Two carbon brushes feed a small mains motor, one on each side of its commutator. Each needs a guide that also brings it current. Distances are from the motor's axis, outward along the brush.
- Brush: 4 by 4 mm, 11 mm long, sliding inward as it wears. Behind it are a spring and a contact plate, 5.5 mm square, which must rest on the guide at 24.7 mm.
- Commutator: 14 mm across, turning at 35,000 rpm.
- Screw cap: female M10 x 1 thread from 19.5 to 25.3 mm. It clamps the contact plate and is undone to change the brush.
- Housing: a 2.7 mm rib centred at 15.5 mm, with a notch 7.1 mm wide along the motor and 10 mm high. It must stop the guide from turning or sliding.
- Lead: one AWG24 wire, soldered on near the inner end, 0.6 A at 220 V.
- Space: 12 mm across.
- Yearly number: 10,000.

The guide is also a conductor and takes a soldered lead, so it is free-cutting brass, turned from bar. The square hole is broached and the flats are milled.

The hole is 4.1 mm square, which gives the brush 0.05 mm a side: free to slide, but not to tilt much. The holder starts 8.7 mm from the axis. That leaves 1.7 mm to the commutator, so little of the brush is unsupported.

Two flats, 7 mm apart and 3 mm long, drop into the housing's notch. They stop the holder from turning when the cap is screwed, and the shoulders at their ends stop it from sliding.

Near the inner end is a groove 2 mm wide and 7.6 mm across. The lead is wrapped in it and then soldered, so the solder alone does not bear a pull. At the hole's corners, 0.9 mm of brass remains under the groove.

The outer 6 mm carry the M10 x 1 thread. The flat end face takes the contact plate and with it the current.

The model, in build123d:

```python
"""Brush holder. z runs outward along the brush from the holder's inner end, 8.7 mm from the motor's axis; y runs along the motor."""

from build123d import *

TALL = 30
BRUSH = 4
HOLDER_D = 10
HOLDER_Y = 8.7
HOLDER_L = 16
HOLDER_FLATS, HOLDER_RIB_Y, HOLDER_RIB_T = 7, 15.5, 3
WRAP_D, WRAP_Z, WRAP_W = 7.6, 1, 2  # the lead is wrapped in this groove, then soldered
HOLDER = [(HOLDER_D, 0), (HOLDER_D, HOLDER_L - 0.6), (HOLDER_D - 1.2, HOLDER_L)]
UP = (Align.CENTER, Align.CENTER, Align.MIN)


def turned(outside, inside=None, grooves=()):
    """A round piece about z from its outlines, less its grooves."""
    inside = inside or [(0, outside[0][1]), (0, outside[-1][1])]
    with BuildPart() as piece:
        with BuildSketch(Plane.XZ):
            Polygon(*[(d / 2, z) for d, z in outside + inside[::-1]], align=None)
            for d, z, width in grooves:
                with Locations((d / 2, z)):
                    Rectangle(TALL, width, align=Align.MIN, mode=Mode.SUBTRACT)
        revolve(axis=Axis.Z)
    return piece.part


with BuildPart() as holder:
    add(turned(HOLDER, grooves=[(WRAP_D, WRAP_Z, WRAP_W)]))
    Box(BRUSH + 0.1, BRUSH + 0.1, HOLDER_L, align=UP, mode=Mode.SUBTRACT)
    with Locations(*[(0, side * (HOLDER_FLATS / 2 + 1), HOLDER_RIB_Y - HOLDER_Y) for side in (1, -1)]):
        Box(HOLDER_D, 2, HOLDER_RIB_T, mode=Mode.SUBTRACT)

result = holder.part
```
